- Holds two tapered roller bearings on the hollow spindle of a drive wheel.
- Spindle: external thread M160 x 2 at its end, 13 mm long.
- Inner neighbour: the face of a bearing's inner ring, 160 to 190 mm in diameter. A spacer between the bearings sets their play, so this part may clamp them hard.
- Round it: a cover with a 204 mm bore. In front: a coupling ring that begins 14.5 mm from the bearing's face and moves 0.5 mm.
- Thrust: up to about 12 kN when the wheel skids sideways, with the tapered rollers' own push.
- It runs in grease, must not work loose, and is undone with hand tools at a bearing change.
- 40 a year.

Room in front is the tight limit: 14.5 mm less the coupling's movement. A width of 12 mm leaves 2 mm and gives six turns of thread. Taking half that length as thread in shear, 12 kN makes about 4 MPa, so strength isn't the issue and plain C45 will do.

The outside is 190 mm, like the bearing's face, and clears the cover by 7 mm all round. That leaves no space for a hexagon or a hook spanner, so four 7 mm holes on a 176 mm circle take a pin spanner from the front.

Two M5 threads on the same circle run right through. Set screws in them press on the bearing's inner ring and jam the nut's thread, which needs no groove in the spindle. The nut is turned and threaded on the end of a tube, parted off and faced, which wastes little steel. Blackening is enough in grease.

The part in CadQuery (millimetres):

```python
"""Ring nut."""

import cadquery as cq

BEARING_BORE = 160
NUT_D = 190
NUT_W = 12
NUT_PIN_PCD = 176

result = (
    cq.Workplane("XY")
    .circle(NUT_D / 2)
    .extrude(NUT_W)
    .faces("<Z or >Z")
    .chamfer(1)
    .cut(cq.Workplane("XY").circle(BEARING_BORE / 2).extrude(NUT_W))
    .cut(cq.Workplane("XY").polarArray(NUT_PIN_PCD / 2, 0, 360, 4).circle(7 / 2).extrude(NUT_W))
    .cut(cq.Workplane("XY").polarArray(NUT_PIN_PCD / 2, 45, 360, 2).circle(5 / 2).extrude(NUT_W))
)
```
